Carries a robot's rotating forearm tube on the front of its elbow, and closes the oil room of the wrist gears. X runs along the tube from the elbow axis; (Y, Z) count from the tube's axis.
- Flat elbow face at X 150.
- Taper bearings of the tube: 80 × 17 at X 214 to 231 and 85 × 17 at X 285 to 302; then a 90 × 10 seal.
- Wheels on the axis: 103 across at X 156 to 178, 119 across at X 200 to 211. An 81 wheel at (57, −33), X 180 to 187.
- Motor pinions, 15 across, enter at (13, ±55) and (74, −76).
- The 81 wheel's shaft ends in a 14 × 10 needle bearing at X 215.5, with an 11 mm spring, 17 long, and a 3 mm button behind it. Its pinion, 16 across, ends at X 213, and the shaft can slide 2 mm each way.
- Load: 450 N m bending at the elbow face.
- The lower arm passes at least 95 to the right.
- Oil must be filled, vented and gauged.
- 800 a year.

It hangs at the elbow, where weight loads the shoulder, so I cast it in A356. Sand suits the gear room, which the core forms together with an oil port.

The room follows the wheels: radius 62.5 mm round the largest, which leaves 2.9 mm, and lobes for the side shaft and the motors. The walls round it are 8 to 13.5 mm, except beside the screw and dowel holes, which leave 3.5 to 5 mm. Ahead of it a neck tapers from 68 to 52 mm radius round the two tube bearings. Their seats are bored tighter than usual, because aluminium grows away from steel cups when warm.

A hump beside the neck holds needle bearing, button and spring. Its front end takes the M12 filler plug, whose drilling runs into a cored port and on to the gear room. A second M12 plug on the right vents the room and shows the level; its boss ends 81 mm from the axis, clear of the lower arm.

Six M6 × 80 screws hold the housing to the elbow, and a round dowel with a diamond pin keeps the gears' centres. The screws' heads sit at X 219, past the gear room's end at X 214. With M6 × 65 screws their pockets would run back to X 204 beside the room and leave only 1.5 to 2.8 mm of wall, which a shifted core can open to the oil. The case's front edge is rounded to 5 mm, because 15 mm would cut into the heads' seats.

The model, in build123d:

```python
"""Tube housing."""

import math
from collections import namedtuple
from build123d import *

Gear = namedtuple("Gear", "module teeth shift")
Cut = namedtuple("Cut", "kind way level spots steps")  # the tool comes from way; steps are (diameter, depth under level)
FIT = "fit"  # marks a step that is bored to size and has a lead-in
LEAD_IN, SPOT_FACE = 0.5, 2
PITCH = {3: 0.5, 4: 0.7, 5: 0.8, 6: 1, 8: 1.25, 10: 1.5, 12: 1.5, 16: 2}  # M12 is the oil plugs' fine thread
CLEARANCE = {3: 3.4, 4: 4.5, 5: 5.5, 6: 6.6, 8: 9, 10: 11, 16: 18}
CENTRE = [(0, 0)]


def polar(radius, angle, centre=(0, 0)):
    return centre[0] + radius * math.cos(math.radians(angle)), centre[1] + radius * math.sin(math.radians(angle))


def ring(radius, angles, centre=(0, 0)):
    return [polar(radius, angle, centre) for angle in angles]


def bored(way, level, spots, *steps):
    return Cut("bore", way, level, spots, steps)


def tight_seat(diameter, depth):
    """The seat of a drawn needle cup, or of a taper cup in aluminium, which grows when warm: P7 to R7."""
    return diameter - (0.04 if diameter > 50 else 0.03), depth, FIT


def drilled(way, level, spots, diameter, depth):
    return Cut("drill", way, level, spots, [(diameter, depth)])


def tapped(way, level, spots, size, depth):
    return Cut("tap", way, level, spots, [(size, depth), (size - PITCH[size], depth + 2 * PITCH[size])])


def reamed(way, level, spots, diameter, depth, beyond=1):
    return Cut("ream", way, level, spots, [(diameter, depth), (diameter - (0.25 if diameter > 13 else 0.2), depth + beyond)])


def mark(way, level, spot):
    """A witness mark; it lines up with its mate on the next link at the axis's zero."""
    return drilled(way, level, [spot], 3, 1.5)


def centres(pinion, wheel):
    return pinion.module * (pinion.teeth + wheel.teeth) / 2


def pair(module, pinion, wheel, shift=0.4):
    return Gear(module, pinion, shift), Gear(module, wheel, -shift)


DOWEL = 6
DOWEL_DEPTH = 8.5
BLEND = 6
MOTOR_SWUNG = 0.1
ROLL_FIRST, ROLL_LAST = pair(1, 12, 80), pair(1, 14, 118)
WRIST_FIRST = pair(1, 12, 102)
LAYOUT = {1: (147, 245), 2: (-68, -85), 3: (216, 120), 4: (-30, -68)}  # bearing of the pinion shaft from the axis, and of the motor from that shaft
WRIST_MOTOR_ANGLE = {5: -77, 6: 77}
SHAFT_4 = polar(centres(*ROLL_LAST), LAYOUT[4][0])
MOTOR_4 = polar(centres(*ROLL_FIRST), LAYOUT[4][1], SHAFT_4)
MOTOR_5, MOTOR_6 = ring(centres(*WRIST_FIRST) - MOTOR_SWUNG, WRIST_MOTOR_ANGLE.values())
SPRING_FITTED, BUTTON_HEAD = 17, 3
PLUG_BOSS = 12
HATCH_AT = (0, -206, 435)
HATCH_SLANT = 7.5
SEAM_Y = 66
SEAM_SLANT = 18
ELBOW_FRONT = 150
ROLL_CASE = [(0, 0, 76), (*MOTOR_5, 34), (*MOTOR_6, 34), (*SHAFT_4, 52), (*MOTOR_4, 36)]
ROLL_ROOM = [(0, 0, 62.5), (*MOTOR_5, 24), (*MOTOR_6, 24), (*SHAFT_4, 44), (*MOTOR_4, 26)]
ROLL_FLOOR, ROLL_FACE, ROLL_SEAT, TUBE_SEAM = 214, 224, 219, 314  # the screws' heads sit past the gear room's end, so that their pockets don't thin its wall
ROLL_RECESS = 1.5  # room for the floating pinion ahead of its needle bearing
ROLL_SCREWS = ring(69.5, (120, 180, 240)) + [(50, 50), (78, 13), (41, -91)]
ROLL_DOWELS = ring(69.5, [150]) + [(64, 32)]
NECK = [(0, 220), (68, 220), (60, 232), (57, 245), (52, TUBE_SEAM), (0, TUBE_SEAM)]  # radius, x
HUMP = [(*SHAFT_4, 14), (*polar(40, LAYOUT[4][0]), 19)]
OIL_WAY, OIL_PORT = polar(50, LAYOUT[4][0]), (250, 272, 7)  # the plug's drilling ends in a cored port (from, to, half width), and a second one leads on to the gear room
LEVEL_PLUG, LEVEL_PLUG_SEAT = (180, -24), -79
TUBE_HOUSING_CUTS = [
    bored("-X", ROLL_FLOOR, CENTRE, tight_seat(80, 17)),
    bored("-X", ROLL_FLOOR, [SHAFT_4], (18, ROLL_RECESS), tight_seat(14, ROLL_RECESS + 10), (12, ROLL_RECESS + 11 + BUTTON_HEAD + SPRING_FITTED)),
    drilled("-X", ROLL_FLOOR, [OIL_WAY], 10, OIL_PORT[0] - ROLL_FLOOR + 2),
    bored("-Y", LEVEL_PLUG_SEAT - SPOT_FACE, [LEVEL_PLUG], (18, SPOT_FACE)),
    tapped("-Y", LEVEL_PLUG_SEAT, [LEVEL_PLUG], 12, 29),
    drilled("-X", ELBOW_FRONT, ROLL_SCREWS, CLEARANCE[6], ROLL_SEAT - ELBOW_FRONT + 3),
    reamed("-X", ELBOW_FRONT, ROLL_DOWELS, DOWEL, DOWEL_DEPTH),
    bored("+X", ROLL_FACE, ROLL_SCREWS, (10.5, ROLL_FACE - ROLL_SEAT)),
    bored("+X", TUBE_SEAM, CENTRE, (90, 11, FIT), tight_seat(85, 29)),
    tapped("+X", TUBE_SEAM, [SHAFT_4], 12, 15),
    drilled("+X", TUBE_SEAM, [SHAFT_4], 10, TUBE_SEAM - OIL_PORT[1] + 2),
]
TUBE_HOUSING_CUTS.append(mark("-Y", -52.5, (TUBE_SEAM - 4, 0)))
SEAM = Plane(origin=(0, SEAM_Y, 0), x_dir=(*polar(1, SEAM_SLANT), 0), z_dir=(*polar(1, SEAM_SLANT - 90), 0))
HATCH_FACE = Plane(origin=HATCH_AT, x_dir=(1, 0, 0), z_dir=(0, *polar(1, 180 - HATCH_SLANT)))
SIDES = {"X": (Plane.YZ, 1), "Y": (Plane.XZ, -1), "Z": (Plane.XY, 1), "S": (SEAM, -1), "H": (HATCH_FACE, 1)}  # S and H are for sloping faces of other parts, and aren't used here
CUT = Mode.SUBTRACT


def across(axis, level):
    """The sketch plane across an axis at that coordinate."""
    plane, sense = SIDES[axis]
    return plane.offset(sense * level)


def toward(way):
    plane, sense = SIDES[way[1]]
    return plane.z_dir * (sense if way[0] == "+" else -sense)


def mouths(way, level, spots):
    """A place at each spot of a face, with z pointing out of the face."""
    plane = across(way[1], level)
    return [Plane(plane.from_local_coords(spot), plane.x_dir, toward(way)).location for spot in spots]


def band(circles, grow=0):
    """The face inside a band drawn round the circles; a tuple of outlines gives their union."""
    if isinstance(circles, tuple):
        first, *others = [band(outline, grow) for outline in circles]
        return first.fuse(*others).clean().face()
    outmost = [max(circles, key=lambda c: c[0] * u + c[1] * v + c[2]) for u, v in ring(1, [k / 2 + 0.1 for k in range(720)])]
    rim = [circle for circle, before in zip(outmost, outmost[-1:] + outmost) if circle != before]
    if not rim:
        u, v, radius = outmost[0]
        return Face(Wire.make_circle(radius + grow, Plane((u, v, 0))))
    leaves = [math.degrees(math.atan2(b[1] - a[1], b[0] - a[0]) - math.acos((a[2] - b[2]) / math.dist(a[:2], b[:2]))) for a, b in zip(rim, rim[1:] + rim)]
    pieces = []
    for circle, after, start, end in zip(rim, rim[1:] + rim, leaves[-1:] + leaves, leaves):
        arc = ring(circle[2] + grow, (start, start + (end - start) % 360 / 2, end), circle)
        pieces += [Edge.make_three_point_arc(*arc), Edge.make_line(arc[-1], polar(after[2] + grow, end, after))]
    return Face(Wire(pieces))


def extruded(axis, outline, start, end, edge=0, draft=0, grow=0):
    """An outline extruded from start to end along the axis, with draft, and rounded at its far edge."""
    way = toward(("+" if end > start else "-") + axis)
    with BuildPart(mode=Mode.PRIVATE) as feature:
        sketch = across(axis, start) * band(outline, grow)
        if draft:
            loft([sketch, across(axis, end) * band(outline, grow - abs(end - start) * math.tan(math.radians(draft)))], ruled=True)
        else:
            extrude(sketch, abs(end - start), dir=way)
        if edge:
            fillet(feature.faces().sort_by(Axis((0, 0, 0), way))[-1].edges(), edge)
    return feature.part


def boss(axis, outline, start, end, mode=Mode.ADD, **options):
    add(extruded(axis, outline, start, end, **options), mode=mode)


def studs(axis, spots, radius, start, end, mode=Mode.ADD, **options):
    add([extruded(axis, [(*spot, radius)], start, end, **options) for spot in spots], mode=mode)


def blend(radius):
    """Rounds the inside corner where the last feature meets the body."""
    fillet(edges(Select.NEW), radius)


def spun(points):
    """The solid that a (radius, height) outline sweeps round Z."""
    with BuildPart(mode=Mode.PRIVATE) as feature:
        with BuildSketch(Plane.XZ):
            Polygon(*[p for p, before in zip(points, points[-1:] + points) if p != before], align=None)
        revolve(axis=Axis.Z)
    return feature.part


def machine(cuts):
    """Bores, drills, reams and taps the listed holes."""
    tools = []
    for cut in cuts:
        points, top = [(0, 0)], 0
        for diameter, depth, *fit in cut.steps:
            points += [(diameter / 2 + LEAD_IN, -top), (diameter / 2, -top - LEAD_IN)] if fit else [(diameter / 2, -top)]
            points.append((diameter / 2, -depth))
            top = depth
        point = 0 if cut.kind == "bore" else diameter / 2 * math.tan(math.radians(20))
        tool = spun(points + [(0, -top - point)])
        tools += [place * tool for place in mouths(cut.way, cut.level, cut.spots)]
    if tools:
        add(tools, mode=CUT)


def tube_housing_casting():
    with BuildPart() as room:
        boss("X", ROLL_ROOM, ELBOW_FRONT, ROLL_FLOOR, edge=2)
        studs("X", ROLL_SCREWS[3:] + ROLL_DOWELS[1:], 8, ELBOW_FRONT, ROLL_FLOOR, mode=CUT)
        studs("X", [SHAFT_4], 43, ELBOW_FRONT, ROLL_FLOOR - 20)
        studs("X", CENTRE, 36, ROLL_FLOOR - 5, TUBE_SEAM)
        boss("X", [(0, 0, OIL_PORT[2] + 3), (*SHAFT_4, OIL_PORT[2])], *OIL_PORT[:2])
    with BuildPart() as housing:
        boss("X", ROLL_CASE, ELBOW_FRONT, ROLL_FACE, edge=5)  # a larger edge would cut into the screws' seats
        add(Plane.YZ * spun(NECK))
        blend(BLEND)
        for y, z in ROLL_SCREWS:
            boss("X", [(y, z, 7), (y * 1.3, z * 1.3, 9)], ROLL_SEAT + SPOT_FACE, TUBE_SEAM, mode=CUT)
        boss("X", HUMP, ROLL_FLOOR, TUBE_SEAM)
        blend(BLEND)
        studs("Y", [LEVEL_PLUG], PLUG_BOSS, -60, LEVEL_PLUG_SEAT - SPOT_FACE, edge=1)
        add(room.part, mode=CUT)
    return housing.part


casting = tube_housing_casting()
cuts = TUBE_HOUSING_CUTS

with BuildPart() as piece:
    add(casting)
    machine(cuts)

result = piece.part
```
